- Job: join the thin hull and deck shells of a model yacht from inside, along each side.
- Datum: x aft from the bow tip; heights from the joint line.
- Half widths inside the shells at the joint: 29.8 mm at x = 100, 63.8 at 300, 78.8 at 500, 81.8 at 600, 77.8 at 800 and 65.8 at 995.
- Ends: bow plate's back at x = 14 mm, transom's front at x = 993 mm.
- The hull's side turns inward below the joint: 7 mm down, by 0.5 mm amidships and 1.3 mm at the stern.
- The decks' sides turn inward above it: 7 mm up, by 0.4 mm at the bow and 0.7 mm at x = 800.
- Both shells are 1.2 mm ASA, bonded with a gap-filling adhesive.
- Knocks in collisions; fresh and salt water.
- 120 a year, one for each side of the boat.

The joint needs a lap on both shells, so the strip is 14 mm high and covers 7 mm of each. It is ASA like the shells, so all three bond and expand alike. At 1.5 mm thick it is a little stouter than either shell, yet still follows the side's curve.

A flat strip cannot follow a side that turns inward, so it stands off the joint. The gap is 0.6 mm at the bow, 0.7 mm amidships and 1.4 mm at the stern, just more than the turn-in. Adhesive fills it.

The strip is cut straight, then warmed and laid round a form of the boat's side. It ends 0.2 mm short of bow plate and transom. Because its section is a plain rectangle, the same piece turned over fits the other side, and one form serves all 120.

The part in FreeCAD (millimetres):

```python
"""Inwale: x aft from the bow tip, y to starboard, z up from its lower edge, which lies 7 mm under the joint line.

JOINT_Z, INWALE_LOW and INWALE_HIGH count from the sheer, 7 mm over the joint line."""

import FreeCAD as App
import Part
from FreeCAD import Vector

LENGTH = 1000
BUMPER = 12  # the soft bow
BUNG_H = 5
STERN = LENGTH - BUNG_H
WALL = 1.2
JOINT_Z = -7  # hull and decks meet here, on the flat of the topsides
LINES = [  # x, half beam, depth under the sheer, fullness in per cent
    (12, 7, 60, 60), (100, 31, 76, 60), (200, 52, 90, 61), (300, 65, 101, 63), (400, 74, 109, 66), (500, 80, 112, 68),
    (600, 83, 111, 68), (700, 82, 104, 68), (800, 79, 90, 67), (900, 74, 70, 64), (STERN, 67, 46, 60)]
END_PLATE = 2  # bow piece and transom
INWALE_T, INWALE_LAP = 1.5, 7  # a strip behind the joint; it laps hull and decks so far each
INWALE_GAP = [(BUMPER, 0.6), (500, 0.7), (750, 0.8), (900, 0.9), (STERN, 1.4)]  # x, depth of the adhesive behind the joint
INWALE_LOW, INWALE_HIGH = JOINT_Z - INWALE_LAP, JOINT_Z + INWALE_LAP


def fair(rows, x):
    """A row at x, on smooth curves through the given rows; straight on beyond their ends."""
    def slope(i, j):
        near = rows[max(i - 1, 0):i + 2]
        rates = [(b[j] - a[j]) / (b[0] - a[0]) for a, b in zip(near, near[1:])]
        if len(rates) == 1 and len(rows) > 2:
            return (3 * rates[0] - slope(1 if i == 0 else i - 1, j)) / 2
        return 2 * rates[0] * rates[-1] / (rates[0] + rates[-1]) if rates[0] * rates[-1] > 0 else 0

    k = min(max(sum(r[0] <= x for r in rows) - 1, 0), len(rows) - 2)
    a, b, columns = rows[k], rows[k + 1], range(1, len(rows[0]))
    h = b[0] - a[0]
    t = (x - a[0]) / h
    if not 0 <= t <= 1:
        end = k + (t > 1)
        return [rows[end][j] + slope(end, j) * (x - rows[end][0]) for j in columns]
    return [(1 + 2 * t) * (1 - t) ** 2 * a[j] + t * (1 - t) ** 2 * h * slope(k, j)
            + t * t * (3 - 2 * t) * b[j] + t * t * (t - 1) * h * slope(k + 1, j) for j in columns]


def stations(first, last, step):
    count = round((last - first) / step)
    return [first + (last - first) * k / count for k in range(count + 1)]


def inwale_face(x):
    """Half the width over the inwales' outer faces."""
    return fair(LINES, x)[0] - WALL - fair(INWALE_GAP, x)[0]


def inwale_line(inward=0):
    """Points of the starboard inwale's outer face, or of a line so far inside it."""
    rows = stations(BUMPER + END_PLATE + 0.2, STERN - END_PLATE - 0.2, 40)
    return [Vector(x, inwale_face(x), 0)
            + Vector(inwale_face(x + 1) - inwale_face(x - 1), -2, 0).normalize() * inward for x in rows]


# The starboard one; turned over, it fits to port. It is bedded in methacrylate adhesive, which fills the joint
outer, inner = inwale_line(), inwale_line(INWALE_T)
outer_curve, inner_curve = Part.BSplineCurve(), Part.BSplineCurve()
outer_curve.interpolate(outer)
inner_curve.interpolate(inner)
profile = Part.Wire([
    outer_curve.toShape(),
    Part.LineSegment(outer[-1], inner[-1]).toShape(),
    inner_curve.toShape(),
    Part.LineSegment(inner[0], outer[0]).toShape()])
inwale = Part.Face(profile).extrude(Vector(0, 0, INWALE_HIGH - INWALE_LOW))

result = inwale
Part.show(result)
```
